Three steel planet gears, 11.4 mm across the tips and circling at a 9.2 mm radius, need a smooth face to run against at the motor end of a small gearbox. Taking the end of the fixed ring gear as datum, the motor's aluminium face lies 0.5 mm behind it, and that face has six 7 mm holes on an 11.2 mm radius, right in the planets' path. The bore of the housing is 33 mm there. The motor's pinion, 9.4 mm across its tips and turning at 4,900 rpm, reaches 0.2 mm past the datum. Axial thrust is slight and grease is present; 4,000 a year.

Without a plate here the planets would rub on soft aluminium and pass over the edges of its holes. A flat washer of hardened spring steel strip covers them. It is laser-cut, since such a plain outline needs no press tool at this volume.

The thickness is 0.5 mm, so that ring gear and motor face trap it without any fastener. The outside is 32.6 mm, which drops into the 33 mm bore and still reaches past the planets' path, 29.8 mm across.

The hole is 10.5 mm. It clears the pinion's tips by 0.5 mm all round, so the pinion passes through when the motor is fitted, and the washer still supports most of each planet's face.

The part in FreeCAD (millimetres):

```python
"""Rear washer."""

import FreeCAD as App
import Part
from FreeCAD import Vector

LASER_PLAY = 0.4
REAR_WASHER_T = 0.5
REAR_WASHER_BORE = 10.5
SPIGOT_D = 33

washer = Part.makeCylinder((SPIGOT_D - LASER_PLAY) / 2, REAR_WASHER_T)
bore = Part.makeCylinder(REAR_WASHER_BORE / 2, REAR_WASHER_T + 2, Vector(0, 0, -1))

result = washer.cut(bore)
Part.show(result)
```
